- Holds the drive and the sensors of a robot arm's turntable, below its gear.
- Datum: the turntable's axis, x rearward, and the plate's top face.
- Hung from four M5 points at (±55, ±70).
- Gearmotor beneath: 10 mm shaft at (−90, 0), M4 threads at x −106 and −74, y −14 and 36.
- Angle sensor on top, on the axis: two M3 screws at (±20, 0), 12 mm rotor on a 6 mm shaft that ends 1 below the top face. Its lead must go down through the plate.
- A stop pin, 8 in diameter, hangs from the gear on a 62 radius and ends 2 above the plate. It points forward at mid-swing.
- The swing is ±170°. Two M8 × 1 inductive switches must see the pin near each end, and a cushioned stop must meet it just beyond.
- Stop load: 12 N m.
- Room: x from −117 to 105, y ±115.
- 5 a year.

Everything here is a hole in the right place, so a flat plate does it: 6061-T6, 4 mm thick, 198 × 160 mm, laser-cut, then tapped and reamed in a jig.

The fixed stop is a 6 mm pin with a 10 mm polyurethane sleeve, pressed into a 5.98 mm hole at (62, 0). Pin and sleeve meet with their centres 9 mm apart, which is 8.3° on this radius, so the swing ends at 171.7°. The switches are threaded in at ±12° from the stop, on the same circle.

The hole's 0.4 mm lead-in leaves the pin 3.6 mm of grip. At 12 N m the stop takes 12 / 0.062 = 194 N, about 8.2 mm above the middle of that grip. The hole's edge then sees 194 / 21.6 + 6 × 1,590 / 77.8 = 132 MPa, which the alloy bears.

The sensor's lead leaves through a 22 mm grommet hole at (0, −36). Its edge lies 47 mm from the axis, inside the stop pin's path. The motor's shaft passes through a 14 mm hole, and a second one clears the end of the sensor's shaft.

The model, in FreeCAD:

```python
"""Drive plate. The turntable's axis stands at x = 165, and the top face at z = 4."""

import FreeCAD as App
import Part
from FreeCAD import Vector
from math import cos, radians, sin

UP = Vector(0, 0, 1)
DOWN = Vector(0, 0, -1)
SIDES = (-1, 1)  # left, right
CLEAR = {2.5: 2.9, 3: 3.4, 4: 4.5, 5: 5.5, 6: 6.6}  # ISO 273 clearance holes
LEAD_IN = 0.4
GROMMET_HOLE = 22
J1_X = 165
MODULE = 1.5
GEAR_TEETH = 100
PINION_TEETH = 20
PINION_X = J1_X - MODULE * (GEAR_TEETH + PINION_TEETH) / 2
DRIVE_PLATE_T, DRIVE_PLATE = 4, (52, 250, 80)
DRIVE_SPACERS = [Vector(J1_X + x, y, 0) for x in (-55, 55) for y in (-70, 70)]
POT_GROMMET = Vector(J1_X, -36, 0)  # its lead goes down inside the stop pin's circle
J1_STOP_R = 62
J1_SENSOR_ANGLE = 12
BUFFER_PIN = (6, 20)
WORM_HOLES = [Vector(x, y, 0) for x in (-14, 36) for y in (-16, 16)]
WORM_SHAFT = 10
POT_HOLES = 40


def polar(r, angle, centre=(0, 0)):
    return Vector(centre[0] + r * cos(radians(angle)), centre[1] + r * sin(radians(angle)), 0)


def ring(pcd, count, start=0, centre=(0, 0)):
    return [polar(pcd / 2, start + 360 * k / count, centre) for k in range(count)]


def drill(d, depth, points, along=UP):
    return [Part.makeCylinder(d / 2, depth, p, along) for p in points]


def seat(d, depth, points, along=UP):
    """A bore that fits, with a lead-in at its mouth."""
    mouths = [Part.makeCone(d / 2 + LEAD_IN, d / 2, LEAD_IN, p, along) for p in points]
    return drill(d, depth, points, along) + mouths


def tight(d):
    """The reamed hole that grips a dowel in aluminium."""
    return round(0.996 * d, 2)


J1_SENSORS = [polar(J1_STOP_R, s * J1_SENSOR_ANGLE, (J1_X, 0)) for s in SIDES]
J1_MOTOR = App.Placement(Vector(PINION_X, 0, 0), App.Rotation(UP, 90))


def make_drive_plate():
    front, rear, half = DRIVE_PLATE
    plate = Part.makeBox(rear - front, 2 * half, DRIVE_PLATE_T, Vector(front, -half, 0))
    corners = [e for e in plate.Edges if e.BoundBox.ZLength > DRIVE_PLATE_T / 2]
    plate = plate.makeFillet(8, corners)

    holes = drill(CLEAR[5], DRIVE_PLATE_T, DRIVE_SPACERS)
    holes += drill(WORM_SHAFT + 4, DRIVE_PLATE_T, [Vector(PINION_X, 0, 0), Vector(J1_X, 0, 0)])
    holes += drill(CLEAR[4], DRIVE_PLATE_T, [J1_MOTOR.multVec(p) for p in WORM_HOLES])
    holes += drill(3, DRIVE_PLATE_T, ring(POT_HOLES, 2, 0, (J1_X, 0)))
    holes += seat(tight(BUFFER_PIN[0]), DRIVE_PLATE_T, [Vector(J1_X + J1_STOP_R, 0, DRIVE_PLATE_T)], DOWN)
    holes += drill(8, DRIVE_PLATE_T, J1_SENSORS)  # M8 x 1
    holes += drill(GROMMET_HOLE, DRIVE_PLATE_T, [POT_GROMMET])
    return plate.cut(holes).removeSplitter()


result = make_drive_plate()
Part.show(result)
```
